Needed: the conductor that joins a coaxial socket to a resonator inside a satellite's radio filter.

- Datum: a flat on the resonator, 9.6 mm wide, with an M6 hole tapped 8 mm deep. The conductor stands square on it.
- The socket's back face is 37 mm from the flat. Its sprung contact takes a 3 mm pin, up to 6 mm deep.
- Access is only through the socket's own wall hole, before the socket goes in: 14.5 mm clear, starting 30 mm from the flat and ending at 53 mm.
- It carries 10 W at 388 MHz, so the current stays in the skin. The joint at the flat must be tight and stay tight through launch vibration.
- Dry nitrogen.
- 24 a year.

At 388 MHz only the outer few micrometres carry current, so I use free-cutting brass with silver plating. It turns cleanly from bar, including the thread.

The M6 stud is 6.5 mm long and can't reach the bottom of its hole. A 4.6 mm relief behind the thread lets the shoulder close fully on the flat, which is where the current crosses. Nothing in the pin's shape locks it, so the stud is set with a drop of thread-locking compound, which keeps it tight through launch. The compound needs its activator, because it cures slowly on silver, and it must stay off the shoulder and the flat. The 8 mm shank fits the 9.6 mm flat and passes the wall hole with room for a thin box spanner. Two flats, 6 mm apart and 6 mm long, take that spanner at the outer end.

The shank is 36 mm long, so it stops 1 mm short of the socket and can't push on it. The 3 mm tip is 6 mm long: 5 mm enters the contact and 1 mm is left at the bottom.

The part in CadQuery (millimetres):

```python
"""Tap pin. Screwed into its resonator through the socket's hole; the socket's sprung contact then takes its tip. z = 0 is its shoulder."""

import cadquery as cq

BOX_Y = 220
CAVITY_PITCH = 92
RESONATOR_D = 24
TAP_FLAT, TAP_D, TAP_STUD, TAP_RELIEF, TAP_TIP, TAP_FLATS = 1, 8, (6, 6.5), (4.6, 1.5), (3, 6), (6, 6)  # stud, relief and tip: diameter, length; flats for a box spanner: across, length
PORT_TAIL = 16

TAP_SEAT_Y = CAVITY_PITCH / 2 + RESONATOR_D / 2 - TAP_FLAT  # on the first and the last resonator, in line with the sockets
TAP_L = BOX_Y / 2 - PORT_TAIL - 1 - TAP_SEAT_Y

(stud, stud_l), (tip, tip_l), (across, flats_l), relief = TAP_STUD, TAP_TIP, TAP_FLATS, TAP_RELIEF
threaded = [
    (0, -stud_l),
    (stud / 2 - 0.7, -stud_l),
    (stud / 2, -stud_l + 0.7),
    (stud / 2, -relief[1]),
    (relief[0] / 2, -relief[1]),
    (relief[0] / 2, 0),
]
body = [(TAP_D / 2, 0), (TAP_D / 2, TAP_L - 0.3), (TAP_D / 2 - 0.3, TAP_L)]
end = [
    (tip / 2, TAP_L),
    (tip / 2, TAP_L + tip_l - 0.5),
    (tip / 2 - 0.5, TAP_L + tip_l),
    (0, TAP_L + tip_l),
]
pin = (
    cq.Workplane("XZ")
    .polyline([*threaded, *body, *end])
    .close()
    .revolve(360, (0, 0), (0, 1))
)

flats = (
    cq.Workplane("XY", origin=(0, 0, TAP_L))
    .pushPoints([(0, k * (across + TAP_D) / 2) for k in (1, -1)])
    .rect(TAP_D, TAP_D)
    .extrude(-flats_l)
)

result = pin.cut(flats)
```
